- Centre piece of a universal joint at each end of a motion platform's legs. Two pivot axes cross at right angles; their crossing is the datum.
- Long axis: the bearings' inner faces are at ±47.5 mm. Short axis: ±17.5 mm. A shim of about 1 mm (12 × 18 mm) goes at each end.
- Four screwed pins carry the bearings. Each has a 12 mm journal that enters this part by 4.5 mm, then an M8 thread from 7 to 15 mm deep.
- The short axis lies in a fork with a 36 mm gap. The fork is 40 mm wide along the long axis, and its floor is 28.5 mm from the datum. It leans up to 39° about the short axis. In the upper joint a screw head, 10 mm across, stands out of the middle of the fork's floor, to 21.5 mm from the datum.
- Load: 2,730 N along the leg, push or pull, shared by the two pins of an axis. When the leg leans, part of it runs along the long axis.
- 120 a year.

The shims set the lengths: 93 mm over the long axis and 33 mm over the short one.

I turn the part from 42CrMo4 about its long axis, as a ball of 18.5 mm radius between two 18 mm arms, then mill the short pivot's flats. At 39° an arm reaches 20 tan 39° + 9 / cos 39° = 27.8 mm, just inside the fork's floor. The ball leaves metal round the cross hole, and clears the screw head in the fork by 21.5 − 18.5 = 3 mm.

Bending is worst where an arm meets the ball: 1,365 N × 35.3 mm over 573 mm³ gives 84 MPa, which suits this steel.

Each end has a 12 mm pilot, 5.2 mm deep, so the journal and not the thread locates the pin. The short axis is one M8 thread right through. Its two pins reach 15 mm in from each side and leave 3 mm between their tips. The long axis has blind holes, 21 mm deep, which stop outside the ball.

CAD program (FreeCAD, mm):

```python
"""Cross."""

import math
import FreeCAD as App
import Part
from FreeCAD import Vector

CORE = {3: 2.5, 4: 3.3, 5: 4.2, 6: 5, 8: 6.8}
LEAD_IN = 0.5
BRACKET_GAP = 96
YOKE_GAP = 36
BEARING_ID = 12
BEARING_W = 8
BEARING_FLANGE_T = 1.5
EAR_SEAT = 6
SHIM_T = 1
CROSS_L, CROSS_W = [gap + 2 * (EAR_SEAT + BEARING_FLANGE_T - BEARING_W - SHIM_T) for gap in (BRACKET_GAP, YOKE_GAP)]
CROSS_BALL_R, CROSS_ARM_D, HUB_D, HUB_L = 18.5, 18, 16, 1
CROSS_PILOT, CROSS_THREAD, CROSS_DRILLED = 5.2, 17, 21


def sunk(shape, place, diameter, depth):
    """A flat-bottomed hole, down from a place: a point and the way out."""
    point, out = place
    return shape.cut(Part.makeCylinder(diameter / 2, depth, point, -out))


def mouth(shape, place, diameter):
    """The lead-in of a bore, down from a place."""
    point, out = place
    return shape.cut(Part.makeCone(diameter / 2 + LEAD_IN, diameter / 2, LEAD_IN, point, -out))


def tapped(shape, place, size, thread, drilled):
    shape = sunk(shape, place, size, thread)
    return sunk(shape, place, CORE[size], drilled)


def cross_section():
    """The cross as it is turned about x: a ball between two arms."""
    arm, end = CROSS_ARM_D / 2, CROSS_L / 2
    neck = math.sqrt(CROSS_BALL_R**2 - arm**2)
    points = [(neck, arm), (end - HUB_L, arm), (end, HUB_D / 2), (end, 0), (-end, 0), (-end, HUB_D / 2), (HUB_L - end, arm), (-neck, arm)]
    outline = Part.makePolygon([Vector(x, y, 0) for x, y in points])
    ball = Part.Arc(Vector(-neck, arm, 0), Vector(0, CROSS_BALL_R, 0), Vector(neck, arm, 0))
    return Part.Face(Part.Wire(outline.Edges + [ball.toShape()]))


ends = [(Vector(side * CROSS_L / 2, 0, 0), Vector(side, 0, 0)) for side in (1, -1)]
flats = [(Vector(0, side * CROSS_W / 2, 0), Vector(0, side, 0)) for side in (1, -1)]

cross = cross_section().revolve(Vector(0, 0, 0), Vector(1, 0, 0), 360)
cross = cross.common(Part.makeBox(2 * CROSS_L, CROSS_W, 2 * CROSS_L, Vector(-CROSS_L, -CROSS_W / 2, -CROSS_L)))
for place in ends:
    cross = tapped(cross, place, 8, CROSS_THREAD, CROSS_DRILLED)
cross = sunk(cross, flats[0], 8, CROSS_W)
for place in ends + flats:
    cross = sunk(cross, place, BEARING_ID, CROSS_PILOT)
    cross = mouth(cross, place, BEARING_ID)

result = cross.removeSplitter()
Part.show(result)
```
